All plugs, lamps and antennas at the front of an outdoor robot sit on one removable panel. It closes a 264 x 118 window from behind, against a 2 mm gasket.

From the window's middle, M5 screws come through the frame at x 0, ±71 and ±142 with y ±70, and at x ±142 with y 0. There is no access behind once the box is shut.

Fittings to place inside the window:
- five sockets with M20 barrels, flanges up to 40 mm across: USB 27 wide and 29 high, service 29 round, charge a hexagon of 34 across flats, camera and network 31 wide and 35 high
- a stop socket, two lamps and a toggle switch with M12 barrels, up to 21 across
- a charge lamp and three antenna jacks, 1/4 inch
- a 15-pole D-sub, 47 x 20 outside, cut-out 28.8 x 11.4, screws 33.3 apart

Gloved hands use it in the rain. We build 40 robots a year.

With nobody able to hold a nut behind it, the panel carries its own: twelve 6.4 mm holes take self-clinching M5 nuts. That asks for a ductile sheet, so it is 3 mm 5052, laser-cut and powder coated. The laser cuts the D-sub's opening as easily as a round hole.

At 304 x 160 it overlaps the window by 20 mm at the sides and 21 above and below, for gasket and screws. Barrel holes are 0.2 over the thread, and those for the 1/4 inch fittings are 6.5. Powder lays 0.06 to 0.1 on each wall, so it takes 0.12 to 0.2 off a hole: enough to jam the fittings and to keep the clinch nuts out. The nuts are therefore pressed into the bare sheet, and their threads and all other holes are plugged for coating.

The large sockets stand at least 40 mm apart, which leaves 11 mm or more between their flanges; that is tight for gloves. Two antenna jacks go to the upper corners, 212 mm apart, and the third to the lower edge. Switch and lamps are grouped on the right. The D-sub's screw holes are joined to its cut-out by a 3.2 mm slot.

CAD program (OpenSCAD, mm):

```openscad
// Connector panel.

$fn = 96;

CLINCH_HOLE = 6.4;  // M5 self-clinching nuts: hole
SHEET_T = 3;
PANEL = [304, 160];
PANEL_SCREWS = [for (j = [-1:1], i = [-2:2]) if (j != 0 || abs(i) == 2) [71 * i, 70 * j]];
FITTINGS = [  // place, diameter
    [[-18, 36], 20],    // USB socket
    [[-18, -4], 20],    // Service socket
    [[26, 37], 20],     // Charge socket
    [[22, -36], 20],    // Camera socket
    [[65, -36], 20],    // Network socket
    [[62, 38], 12],     // Stop socket
    [[91, -16], 12],    // Green lamp
    [[106, -40], 12],   // Red lamp
    [[115, -16], 12],   // Power switch
    [[81, 39], 6.35],   // Charge lamp
];
SMA_AT = [[-106, 41], [106, 41], [-71, -52]];  // SMA bulkheads 1/4-36
DSUB_AT = [90, 13];  // D-sub shell A
DSUB_SCREWS = 33.3;
DSUB_CUT = [28.8, 11.4];  // shell A to IEC 60807-3

module rounded(size, r) {
    offset(r = r)
        square([size.x - 2 * r, size.y - 2 * r], center = true);
}

module holes(d, at) {
    for (p = at)
        translate(p)
            circle(d = d);
}

module slot(spacing, d) {
    hull()
        holes(d, [[-spacing / 2, 0], [spacing / 2, 0]]);
}

linear_extrude(height = SHEET_T)
    difference() {
        rounded(PANEL, 5);
        holes(CLINCH_HOLE, PANEL_SCREWS);
        for (f = FITTINGS)
            holes(f[1] < 7 ? 6.5 : f[1] + 0.2, [f[0]]);
        holes(6.5, SMA_AT);
        translate(DSUB_AT) {
            rounded(DSUB_CUT, 1.5);
            slot(DSUB_SCREWS, 3.2);
        }
    }
```
